- Holds a condenser beside a benchtop machine. Users slide it out sideways to empty it, without tools, and push it back until it clicks.
- Datum: the axis of the machine's front left foot, at bench level.
- Foot: rubber, 22 mm across at the bench and 24 mm at height 5.
- Ribs under the machine, from 25 mm outboard of the foot to 40 inboard: one pair 28.4 mm to either side, down to height 1; another pair 21 mm to either side, down to 2.9.
- Machine's side: 40 mm outboard.
- Condenser: hangs from an upright plate 64 mm wide, whose inner face is 54 mm outboard. It has 5.5 mm holes at heights 88 and 130, in line with the foot. The condenser's own axis is 106 mm outboard.
- Load: about 1 kg with the cup brim-full (estimate), so 10 N.
- Spilled water and ethanol on the bench. 2,000 a year.

The condenser hangs 52 mm outside the bracket's heel, so a bracket that merely stood on the bench would tip over. Its floor leg therefore runs in under the machine, where the ribs hold it down with 0.4 mm of play.

- It is one L, laser-cut and bent from 2.5 mm stainless 304, which needs no coating against spills.
- The leg is 56 mm wide, 0.4 mm clear of the ribs on each side, so it slides in straight.
- Its fork opens 32 mm wide at the tip and narrows to a 22.2 mm throat before a 23 mm hole. The foot is up to 23 mm across at that height, so its rubber gives by 0.8 mm and clicks home.
- The foot widens upward, which also keeps the fork down.
- The upright stands 11.5 mm off the machine's side, which leaves room for screw heads.
- Bending at the upright's holes is 10 x 53/52.6 = 10 MPa. The thickness is there for stiffness.

CAD program (CadQuery, mm):

```python
"""Condenser bracket. It stands on the bench; its fork slides in between the base's ribs and clicks over the front left foot.

x = 0 is the machine's middle, so the foot's axis is at x = -125, and outboard is -x. y = 0 runs through the foot's axis; z = 0 is the bench.
"""

import cadquery as cq

feet = [(x, y) for y in (-110, 185, 325) for x in (-125, 125)]
trap_z = 143.5
bracket_x, bracket_t, bracket_bolts = -179, 2.5, (88, 130)
bracket_half = 28
fork_tip = -80
fork_throat = 22.2

foot = feet[0][0]
inner_x = bracket_x + bracket_t
bend = 2 * bracket_t  # outside radius; the inside radius is one thickness
top = trap_z - 3

bracket = (
    cq.Workplane("XZ")
    .moveTo(fork_tip, 0)
    .lineTo(bracket_x + bend, 0)
    .tangentArcPoint((bracket_x, bend), relative=False)
    .lineTo(bracket_x, top)
    .lineTo(inner_x, top)
    .lineTo(inner_x, bend)
    .tangentArcPoint((bracket_x + bend, bracket_t), relative=False)
    .lineTo(fork_tip, bracket_t)
    .close()
    .extrude(bracket_half, both=True)
    .edges("|Z and >X")
    .fillet(4)
)

seat = cq.Workplane("XY", origin=(foot, 0, 0)).circle(11.5).extrude(bracket_t)
fork = (
    cq.Workplane("XY", origin=(foot, 0, 0))
    .polyline([
        (0, -fork_throat / 2),
        (5, -fork_throat / 2),
        (fork_tip - foot, -16),
        (fork_tip - foot, 16),
        (5, fork_throat / 2),
        (0, fork_throat / 2),
    ])
    .close()
    .extrude(bracket_t)
)
bolts = (
    cq.Workplane("YZ", origin=(bracket_x - 1, 0, 0))
    .pushPoints([(0, z) for z in bracket_bolts])
    .circle(5.5 / 2)
    .extrude(bracket_t + 2)
)

result = bracket.cut(seat.union(fork)).cut(bolts)
```
